- One of two beams that carry a camera gimbal ahead of a drone's hub. Datum: the gimbal's vertical axis, at the height of the lower hub plate's top face. The beam's middle plane is 26 mm to one side.
- Hub: two plates with facing surfaces at heights 0 and 30 mm. Both have 3.4 mm holes 57 and 72 mm behind the axis.
- Gimbal: a plate with its underside at height 16 mm and threaded M3 inserts 22 mm ahead of and behind the axis.
- Rubber dampers poke 1.5 mm below that plate. One, 10 mm across, sits almost over the beam, 38 mm behind the axis.
- A round housing of 35 mm diameter stands on the axis.
- Load: 20 N down on this beam, from half of 2 kg at 2 g.
- 200 a year.

The beam reaches from the hub to 27 mm past the gimbal's axis, and has to pass under a damper on the way. I mill it as a flat profile from 6061, 6 mm thick, which leaves 5.5 mm to the round housing.

The root fills the full 30 mm between the hub plates and is screwed to both, with two blind M3 threads above and two below. The plates then hold it like a built-in beam, and it also spaces them.

Under the gimbal plate the beam is 10 mm deep. Behind that its top drops 3.5 mm, which leaves 2 mm under the damper's tail. The beam is thinnest there, 8.2 mm deep at 32 mm from the axis: 20 N x 32 mm over 67 mm³ is about 10 MPa. That is low for 6061, and the depth left over keeps the camera's support stiff. The inner corners have a 4.2 mm radius. Two plain 3.4 mm holes take the gimbal's screws from below.

The part in build123d (millimetres):

```python
"""Nose bracket. x runs forward from the pan axis, y up from the lower plate; z = 0 is the beam's middle plane, 26 mm to the side of that axis. The root stands between the hub plates; the beam dips under the rear dampers."""

from build123d import *

PITCH = {2: 0.4, 2.5: 0.45, 3: 0.5, 4: 0.7, 6: 1}
CLEAR = {2: 2.4, 2.5: 2.9, 3: 3.4}
THREAD_DEEP = 7
HUB_GAP = 30
NOSE_T = 6
NOSE_ROOT = (-77, -52)
NOSE_ROOT_SCREWS = (-72, -57)
NOSE_BEAM = (6, 16)
NOSE_SCREW_Y = 22
HEAD = (Align.CENTER, Align.CENTER, Align.MAX)
FORE = (0, -1, 0)
AFT = (0, 1, 0)


def facing(point, way):
    """A place at the point, with its z along the way."""
    return Plane(point, z_dir=way).location


def sunk(diameter, depth):
    """A blind hole down from each current location."""
    Cylinder(diameter / 2, depth, align=HEAD, mode=Mode.SUBTRACT)


def tapped(size, depth):
    """A blind metric thread down from each current location, drilled three pitches deeper."""
    sunk(size, depth)
    sunk(size - PITCH[size], depth + 3 * PITCH[size])


(back, front), (low, top) = NOSE_ROOT, NOSE_BEAM
seat, end = -NOSE_SCREW_Y - 5, NOSE_SCREW_Y + 5
with BuildPart() as bracket:
    with BuildSketch() as outline:
        Polygon((back, 0), (front + 7, 0), (seat, low), (end, low), (end, top), (seat, top), (seat - 5, top - 3.5), (front, top - 3.5), (front, HUB_GAP), (back, HUB_GAP), align=None)
        fillet(outline.vertices().filter_by(lambda v: v.X < end - 1 and 1 < v.Y < top - 1), 4.2)
        fillet(outline.vertices().filter_by(lambda v: v.X < back + 1 or v.X > end - 1 or v.Y > HUB_GAP - 1), 1)
    extrude(amount=NOSE_T / 2, both=True)
    with Locations(*[facing((x, y, 0), way) for x in NOSE_ROOT_SCREWS for y, way in ((0, FORE), (HUB_GAP, AFT))]):
        tapped(3, THREAD_DEEP)
    with Locations(*[facing((s * NOSE_SCREW_Y, top, 0), AFT) for s in (-1, 1)]):
        Hole(CLEAR[3] / 2)

result = bracket.part
```
